Where the quadcopter's upper and lower shells meet, the raw edge of a 2 mm deck shows along each flank, with a 1.3 mm gap above it. I want a trim that covers both, one a side, so 40 a year.

Datum: rotors' centre, nose -y; heights from the floor. The deck lies from z 193 to 195. Its half-width is 69 at y 528, 129 at 138 and at -203, 98 at -460 and 70 at -625, straight in between. Two beams pass under the trim at y ±475, with their tops at z 193. Screwed clips hold it at y 508, 209, -336 and -613. It carries no load but shakes at up to 55 turns a second, in rain. If one shape could serve both flanks, the fitters would be glad.

A line that follows three shallow corners over more than a metre is a job for wire. I take 3 mm aluminium 5052-H32, which bends without cracking and doesn't rust.

The 3 mm diameter nearly spans the deck's edge and the gap above it. With its axis at z 194.6 the rod reaches from 193.1 to 196.1: it clears the beams by 0.1 mm, and covers the seam to within 0.2 mm of the shell above. In plan the axis runs 1.7 mm outside the deck, so the wire lies 0.2 mm off the edge.

The bends, of about 9, 7 and 3 degrees, have a 20 mm radius. The rod runs from y 515 to -620, a few millimetres past the end clips. All its bends lie in one plane, so turned over it fits the other flank.

With only four clips a side the wire resonates. Between those at y 209 and -336 it is free for 545 mm, and its own frequency there is 20 Hz if the clips let it tilt and 46 Hz if they grip it fast, both within the rotors' 55 turns a second; it would knock on the deck's edge, 0.2 mm away. So I ask the clips' designer for a fifth on each flank, at y -75, the same as the others, with its screw, the 12 mm wide lug behind it and their holes in deck and upper shell. There the lug clears the battery socket's hatch in the left of the deck, which ends at y -65.5, by 3.5 mm. The longest free length is then the 303 mm of wire between y 508 and 209, with a frequency of about 66 Hz even if the clips let it tilt, a fifth above the rotors' 55. The wire runs straight past the new clip and needs no change for it, but it mustn't fly without it.

The model, in build123d:

```python
"""Seam rod. x and y run from the rotors' centre; z = 0 is the rod's axis, 194.6 above the floor."""

from build123d import *

SEAM = [(69, 528), (129, 138), (129, -203), (98, -460), (70, -625)]
ROD_D = 3
ROD_BEND = 20
ROD_OFF = 1.7
ROD_ENDS = (515, -620)


def half_width(plan, y):
    a, b = next((a, b) for a, b in zip(plan, plan[1:]) if a[1] >= y >= b[1])
    return a[0] + (b[0] - a[0]) * (y - a[1]) / (b[1] - a[1])


def seam_rod_path():
    """Corners of the rod's centre line on the left side, from the tail forward."""
    plan = [(x + ROD_OFF, y) for x, y in SEAM]
    return [Vector(half_width(plan, y), y, 0) for y in (ROD_ENDS[0], *(y for _, y in SEAM[1:-1]), ROD_ENDS[1])]


with BuildPart() as rod:
    with BuildLine() as path:
        FilletPolyline(*seam_rod_path(), radius=ROD_BEND)
    with BuildSketch(Plane(path.line @ 0, z_dir=path.line % 0)):
        Circle(ROD_D / 2)
    sweep()

result = rod.part
```
